Inside each outer boom of a drone lie two motor speed controllers, back to back, and this part holds them and leads their heat away. Each is 60 x 25 x 9 mm, weighs 30 g and sheds some 4 W in hover. The part is screwed to a ledge in the aluminium block at the boom's tip, by two M3 threads 12 mm apart across the boom. Measured inwards from that screw line, the controllers are centred at 86 mm, and six leads, spread 17 mm wide, are tied down at 136 mm. A foam cushion round the controllers, at 104 to 110 mm, steadies them in the boom. The part reaches the ledge through an opening in the block, 29 mm wide and 39 mm high; the controllers stay outside it, in the boom. Some air is drawn along the boom. 300 are needed a year.

Heat decides the material. It has to travel 86 mm to the screws, so I choose nearly pure aluminium, 1050, which conducts clearly better than the structural alloys. A strip 2 mm thick and 28 mm wide, the most that the opening lets by with a little room, passes it at 0.086 / (225 x 56 x 10⁻⁶) = 6.8 K per watt. Two controllers would then run some 55 K above the block without air, so the draught has to take a good share. That is to be tested.

The controllers are taped to both faces, which puts them in the middle of the boom. Beyond them the strip narrows to 18 mm for its last 25 mm, so that a cable tie can close round it and the leads.

The part is flat, with two 3.4 mm holes and 2 mm corners, and is cut by laser with no bends.

The model, in build123d:

```python
"""Controller carrier. Pure aluminium: it leads the speed controllers' heat to the tip block, which lies in the downwash."""

from build123d import *

M3_CLEAR = 3.4
CARRIER_L, CARRIER_W, CARRIER_T, CARRIER_SCREWS, CARRIER_TAIL = 146, 28, 2, (-30, 6), (25, 18)

with BuildPart() as carrier:
    with BuildSketch() as outline:
        with Locations((5, 0)):
            Rectangle(CARRIER_L - CARRIER_TAIL[0], CARRIER_W, align=(Align.MAX, Align.CENTER))
            Rectangle(CARRIER_L, CARRIER_TAIL[1], align=(Align.MAX, Align.CENTER))
        fillet(outline.vertices(), 2)
    extrude(amount=CARRIER_T)
    with GridLocations(0, 2 * CARRIER_SCREWS[1], 1, 2):
        Hole(M3_CLEAR / 2)

result = carrier.part
```
